This cap closes the spinning bell of an outrunner motor and drives the propeller. We need 2,400 a year. Heights are from the motor's mounting face.

- Shaft: seat 5.52 mm in diameter, above a collar whose top is at 20 mm.
- Steel ring: bore 31 mm, outside 34 mm, top end at 23.2 mm. It is bonded on and must run true.
- Fourteen magnets, each spanning 20 degrees, bonded inside the ring from 7 to 19 mm. They need even spacing and a stop at 19 mm. Their inner faces lie at 14.25 mm radius.
- Fixed stator: radius 14 mm up to 19 mm; coils inside 13.1 mm radius reach 21.5 mm.
- Propeller hub: 13.6 mm across, its face at 25.5 mm.
- Peak torque 0.37 N m, thrust 15 N, 19,000 rpm.
- The coils need cooling air through the cap.

At 19,000 rpm the cap has to be light and concentric, so I turn it from 7075-T6 and mill the openings afterwards.

The bore is 5.5 mm, a press fit on the 5.52 mm seat, and its boss lands on the shaft's collar. A skirt 30.96 mm across enters the steel ring. It is unbroken for 4.2 mm, which centres the ring and leaves a thin bond line. Below 19 mm the skirt is cut into 14 teeth with gaps of 20.3 degrees. Each gap spaces one magnet, and its closed end is the stop. The skirt's 29.3 mm bore clears the stator by 0.65 mm a side.

The web is 2.4 mm thick and starts at 22 mm, half a millimetre above the coils. Six windows between 2 mm spokes let air through, and their 1.6 mm corners suit a 3 mm cutter. A raised seat 12 mm across meets the propeller hub at 25.5 mm.

The part in FreeCAD (millimetres):

```python
"""Bell cap."""

import FreeCAD as App
import Part
from FreeCAD import Vector
from math import radians, tan

STATOR_H = 12
STATOR_Z = 7
TUBE_H = STATOR_Z + STATOR_H
BELL_D, RING_Z, RING_H = 34, 5, 18.2
RING_BORE = 31  # the wall carries the magnets' flux below the steel's knee
POLES = 14
MAGNET_ARC = 20
GLUE = 0.04
CAP_Z, CAP_TOP, CAP_BOSS_D, SEAT_D, SEAT_Z = 22, 24.4, 9, 12, 25.5
SKIRT_BORE, COMB_H, COMB_PLAY = 29.3, 2, 0.3  # the play in degrees
SPOKES, SPOKE_W, VENT_R, VENT_CORNER = 6, 2, (7.5, 14.6), 1.6  # the windows end just inside the skirt
COLLAR_H = 1
CAP_BORE = 5.5
LEAD_IN = 0.3

ORIGIN, AXIS = Vector(0, 0, 0), Vector(0, 0, 1)


def turned(profile):
    """The half section (radius, z) of a round piece."""
    points = [Vector(r, 0, z) for r, z in profile]
    return Part.Face(Part.makePolygon(points + points[:1]))


def cap_vents():
    ring = Part.makeCylinder(VENT_R[1], SEAT_Z).cut(Part.makeCylinder(VENT_R[0], SEAT_Z))
    spoke = Part.makeBox(BELL_D / 2, SPOKE_W, SEAT_Z, Vector(0, -SPOKE_W / 2, 0))
    for i in range(SPOKES):
        ring = ring.cut(spoke.rotated(ORIGIN, AXIS, i * 360 / SPOKES))
    vents = []
    for window in ring.Solids:
        corners = [e for e in window.Edges if e.BoundBox.ZLength > SEAT_Z / 2]
        vents.append(window.makeFillet(VENT_CORNER, corners))
    return vents


def magnet_seats():
    """The gaps between the skirt's teeth; the first takes the magnet that begins at the x axis."""
    half = BELL_D * tan(radians(MAGNET_ARC + COMB_PLAY) / 2)
    points = [Vector(BELL_D / 4, -half / 4, 0), Vector(BELL_D, -half, 0), Vector(BELL_D, half, 0), Vector(BELL_D / 4, half / 4, 0)]
    seat = Part.Face(Part.makePolygon(points + points[:1])).extrude(Vector(0, 0, TUBE_H))
    return [seat.rotated(ORIGIN, AXIS, MAGNET_ARC / 2 + i * 360 / POLES) for i in range(POLES)]


bore, spigot, low, ring_top = CAP_BORE / 2, (RING_BORE - GLUE) / 2, TUBE_H + COLLAR_H, RING_Z + RING_H
skirt, tips = SKIRT_BORE / 2, TUBE_H - COMB_H
section = turned([(bore, low), (CAP_BOSS_D / 2, low), (CAP_BOSS_D / 2, CAP_Z), (skirt, CAP_Z), (skirt, tips), (spigot - LEAD_IN, tips), (spigot, tips + LEAD_IN),
                  (spigot, ring_top), (BELL_D / 2, ring_top), (BELL_D / 2, CAP_TOP - 0.5), (BELL_D / 2 - 0.5, CAP_TOP), (SEAT_D / 2, CAP_TOP),
                  (SEAT_D / 2, SEAT_Z), (bore, SEAT_Z)])
vents, seats = cap_vents(), magnet_seats()
cap = section.revolve(ORIGIN, AXIS, 360)
for tool in vents + seats:
    cap = cap.cut(tool)

result = cap.removeSplitter()
Part.show(result)
```
